This is the upper of two plates that form a prosthetic hand's palm. Datum: wrist axis and front of the wrist flange, fingers towards -x, back of the hand +y, in mm.

- Drive barrel, 24 across, at (-14.6, 0). Its 29 flange lies on top, held by three M1.6 screws at 13.6 radius (30, 135, 240 degrees). Two 0.8 leads pass at 318 degrees, 13.4 radius.
- Layshaft bush, 4.5, at (-30.35, 0).
- Knuckle axle, 5, at (-49.67, 17.4).
- Thumb axle at (-47.8, -21.6): its shoulder meets the plate 11 lower than elsewhere, with a 3.5 pilot and an M3 nut above.
- Two M2.5 screws to the wrist at (-2.8, ±16.5).
- Limit switch below, M1.6 screws at (-36.1, 14.0) and (-38.5, 8.0).

At full grip the knuckle axle pushes with 470 N towards +y, the thumb axle with 280 N towards palm and wrist, and the layshaft with 340 N towards the palm. Sweat; 1,200 a year.

The two axles push the plate's arms apart, so the gap between the arms is its critical place. I choose 7075-T6, 3.04 mm thick, and round that gap with a 6 mm radius. The estimate there is 170 MPa at full grip, against some 250 for long life; a loaded sample must confirm it.

The thumb's lower seat calls for a step. It falls 11 mm at 45 degrees, with 3.2 mm inside radii. It starts 26 mm from the datum along a heading of 233 degrees, just past the drive flange, and ends where the 5 mm radius lobe round the thumb axle begins.

Bending 7075-T6 that tightly risks cracks and would move the bores, so the plate is milled from solid. All holes are then finished in one jig, which holds the gear centres. The barrel's bore has its lead-in on top; knuckle and layshaft holes have theirs below, where those parts enter. A small notch in the barrel's bore passes the leads. Anodising resists sweat.

The part in CadQuery (millimetres):

```python
"""Drive plate. Flat round the drive, with a step that takes its arm down to the thumb axle. A full grip prises the arms apart with 170 MPa in the notch, the motor's peak with 215; 7075 bears 250 for life.
X and Y count from the brief's datum; Z = 0 is the underside of the flat part, 9.5 above the wrist axis."""

import math
import cadquery as cq


def polar(radius, angle, centre=(0, 0)):
    return centre[0] + radius * math.cos(math.radians(angle)), centre[1] + radius * math.sin(math.radians(angle))


def heading(a, b):
    return math.degrees(math.atan2(b[1] - a[1], b[0] - a[0]))


LEAD_IN = 0.3
PLATE = 3.04
PLATE_HALF = 19
STEP_DROP, STEP_ANGLE, STEP_HEADING, STEP_START = 11, 45, 233, 26
STEP_RADIUS = 3.2
STEP_MIDDLE = STEP_RADIUS + PLATE / 2
STEP_SLOPE = (STEP_DROP - 2 * STEP_MIDDLE * (1 - math.cos(math.radians(STEP_ANGLE)))) / math.sin(math.radians(STEP_ANGLE))
STEP_RUN = 2 * STEP_MIDDLE * math.sin(math.radians(STEP_ANGLE)) + STEP_SLOPE * math.cos(math.radians(STEP_ANGLE))
LOBE = 5
NOTCH_AT, NOTCH_RADIUS = (-44, 0.2), 6
LUG_SCREWS = [(-2.8, 16.5), (-2.8, -16.5)]
MODULE = 0.5
PINION_TEETH = 10
WHEEL_TEETH = 53
LAY_TEETH = 13
SECTOR_TEETH = 91
DRIVE = (-14.6, 0)
LAY = polar(MODULE * (PINION_TEETH + WHEEL_TEETH) / 2, 180, DRIVE)
KNUCKLE = polar(MODULE * (LAY_TEETH + SECTOR_TEETH) / 2, 138, LAY)
THUMB = (-47.8, -21.6)
AXLE_D = 5
PILOT_D = 3.5
HOUSING_D = 24
FLANGE_SCREW_R = 13.6
FLANGE_SCREW_ANGLES = (30, 135, 240)
LEAD_ANGLE, LEAD_R, LEAD_NOTCH = 318, 13.4, 2.2
LAY_BUSH_D = 4.5
SWITCH_AT = (-37.3, 11)
SWITCH_ANGLE = 68
SWITCH_PITCH = 6.5
SWITCH_SCREWS = [polar(way * SWITCH_PITCH / 2, SWITCH_ANGLE, SWITCH_AT) for way in (1, -1)]


def tangents(knots):
    """The arcs of an outline that runs anticlockwise round circles (x, y, radius; negative where it is hollow): start, middle and end of each."""
    normals = [heading(a, b) - math.degrees(math.acos(round((a[2] - b[2]) / math.dist(a[:2], b[:2]), 12))) for a, b in zip(knots, knots[1:] + knots[:1])]
    arcs = []
    for knot, before, after in zip(knots, normals[-1:] + normals, normals):
        sweep = (after - before) % 360 if knot[2] > 0 else -((before - after) % 360)
        arcs.append([polar(knot[2], before + sweep * part, knot) for part in (0, 0.5, 1)])
    return arcs


def contour(knots):
    arcs = tangents(knots)
    sketch = cq.Workplane("XY").moveTo(*arcs[0][0])
    for arc, following in zip(arcs, arcs[1:] + arcs[:1]):
        sketch = sketch.threePointArc(arc[1], arc[2])
        if math.dist(arc[2], following[0]) > 1e-6:
            sketch = sketch.lineTo(*following[0])
    return sketch.close()


def drilled(holes):
    """Circles for holes (x, y, diameter)."""
    sketch = cq.Workplane("XY")
    for x, y, diameter in holes:
        sketch = sketch.moveTo(x, y).circle(diameter / 2)
    return sketch


DRIVE_KNOTS = [(-0.7, 0.5 - PLATE_HALF, 0.5), (-0.7, PLATE_HALF - 0.5, 0.5), (-27, 68.3, -50), (*KNUCKLE, LOBE), (*NOTCH_AT, -NOTCH_RADIUS), (*THUMB, LOBE), (-16, -PLATE_HALF - 8, -8)]
DRIVE_FITS = {1: [(*DRIVE, HOUSING_D)], -1: [(*KNUCKLE, AXLE_D), (*LAY, LAY_BUSH_D)]}  # by the side of their lead-in
DRIVE_HOLES = [*((x, y, 2.7) for x, y in LUG_SCREWS), *((x, y, 1.8) for x, y in SWITCH_SCREWS)]
FLANGE_SCREWS = [polar(FLANGE_SCREW_R, a, DRIVE) for a in FLANGE_SCREW_ANGLES]

side = cq.Plane(origin=(0, 0, PLATE / 2), xDir=(*polar(1, STEP_HEADING), 0), normal=(*polar(1, STEP_HEADING - 90), 0))
upper_bend = (STEP_START, -STEP_MIDDLE)
lower_bend = (STEP_START + STEP_RUN, STEP_MIDDLE - STEP_DROP)
outer = STEP_RADIUS + PLATE
part = (
    cq.Workplane(side)
    .moveTo(-30, PLATE / 2)
    .lineTo(*polar(outer, 90, upper_bend))
    .threePointArc(polar(outer, 90 - STEP_ANGLE / 2, upper_bend), polar(outer, 90 - STEP_ANGLE, upper_bend))
    .lineTo(*polar(STEP_RADIUS, 270 - STEP_ANGLE, lower_bend))
    .threePointArc(polar(STEP_RADIUS, 270 - STEP_ANGLE / 2, lower_bend), polar(STEP_RADIUS, 270, lower_bend))
    .lineTo(60, PLATE / 2 - STEP_DROP)
    .lineTo(60, -PLATE / 2 - STEP_DROP)
    .lineTo(*polar(outer, 270, lower_bend))
    .threePointArc(polar(outer, 270 - STEP_ANGLE / 2, lower_bend), polar(outer, 270 - STEP_ANGLE, lower_bend))
    .lineTo(*polar(STEP_RADIUS, 90 - STEP_ANGLE, upper_bend))
    .threePointArc(polar(STEP_RADIUS, 90 - STEP_ANGLE / 2, upper_bend), polar(STEP_RADIUS, 90, upper_bend))
    .lineTo(-30, -PLATE / 2)
    .close()
    .extrude(60, both=True)
)
part = part.intersect(contour(DRIVE_KNOTS).extrude(2 * STEP_DROP, both=True))
part = part.cut(drilled(DRIVE_HOLES + [(x, y, 1.6) for x, y in FLANGE_SCREWS]).extrude(PLATE))
for mouth, fits in DRIVE_FITS.items():
    for x, y, diameter in fits:
        face = cq.Plane(origin=(x, y, PLATE * (mouth > 0)), xDir=(1, 0, 0), normal=(0, 0, mouth))
        part = (
            part.copyWorkplane(cq.Workplane(face))
            .pushPoints([(0, 0)])
            .cskHole(diameter, diameter + 2 * LEAD_IN, 90, depth=PLATE)
        )
lead_notch = (
    cq.Workplane("XY")
    .pushPoints([polar(LEAD_R - 1, LEAD_ANGLE, DRIVE)])
    .slot2D(2 + LEAD_NOTCH, LEAD_NOTCH, LEAD_ANGLE)
    .extrude(PLATE)
)
part = part.cut(lead_notch)
part = part.cut(drilled([(*THUMB, PILOT_D)]).extrude(-STEP_DROP))

result = part
```
